We need 50,000 lids a year for the top of a robot vacuum cleaner, opened by hand to reach the dust bin. Measured rearward from the hinge axis, a fixed fascia ends at 9.8 mm, and a round recess of 126.5 mm radius is centred at 96 mm; the lid's underside lies 2 mm above the axis and its top, flush with the fascia, 5 mm above. Two hinge arms, 20 mm wide and centred 60 mm each side of the middle, lay feet 2.5 mm thick against the underside from 13 to 26 mm, over openings in the recess's floor that are 25 mm wide and run from 7 to 29 mm, the lid swings by 100°, and a latch at 179.5 mm holds a 6 × 1.5 mm magnet and releases when the lid is pushed down there by 1.25 mm.

The lid is a flat plate that people press and let fall, so I mould it in tough polycarbonate, 3 mm thick. Its radius of 126 mm leaves 0.5 mm to the recess, and its straight edge stands 1.2 mm behind the fascia.

That edge swings up past the fascia. With a square lower corner the gap would shrink to 0.2 mm, so I chamfer the corner by 1.2 mm and keep about 0.5 mm.

The hinge feet are glued, which leaves the top free of screws. A low rim, 1.5 mm high, surrounds each foot on three sides with 0.2 mm of play and places it while the glue sets. The magnet sits in a pocket 6.2 mm wide and 1.5 mm deep, which leaves 1.5 mm of plate above it. The wide gate is on the straight hinge edge, off the visible top.

The part in CadQuery (millimetres):

```python
"""Lid, as it lies shut: x points rearward from the recess's centre and z up; the hinge axis is at x = -96, z = 70."""

import cadquery as cq

WALL = 3
HEIGHT = 75
LID_R = 126
LID_EDGE_X = -85
DECK_Z = HEIGHT - WALL
HINGE_X = -96
HINGE_Y = 60
HINGE_W = 20
LATCH_X = 83.5


def hinge_blocks(x0, x1, width):
    """A block at each hinge, from x0 to x1, just below the lid."""
    x = (x0 + x1) / 2
    return (
        cq.Workplane("XY", origin=(0, 0, DECK_Z - 1.5))
        .pushPoints([(x, -HINGE_Y), (x, HINGE_Y)])
        .rect(x1 - x0, width)
        .extrude(1.5)
    )


lid_disc = (
    cq.Workplane("XZ")
    .polyline([(0, DECK_Z), (LID_R, DECK_Z), (LID_R - 0.1, HEIGHT), (0, HEIGHT)])
    .close()
    .revolve(360, (0, 0, 0), (0, 1, 0))
    .faces(">Z")
    .edges()
    .fillet(1.2)
)

# swings clear of the fascia
front = (
    cq.Workplane("XZ")
    .polyline([
        (-200, DECK_Z),
        (LID_EDGE_X + 1.2, DECK_Z),
        (LID_EDGE_X, DECK_Z + 1.2),
        (LID_EDGE_X, HEIGHT),
        (-200, HEIGHT),
    ])
    .close()
    .extrude(200, both=True)
)

# seats of the hinge arms
seats = hinge_blocks(HINGE_X + 14, HINGE_X + 27.6, HINGE_W + 3.2).cut(
    hinge_blocks(HINGE_X, HINGE_X + 26.2, HINGE_W + 0.4)
)

latch_recess = cq.Workplane("XY", origin=(LATCH_X, 0, DECK_Z)).circle(6.2 / 2).extrude(1.5)

result = lid_disc.cut(front).union(seats).cut(latch_recess)
```
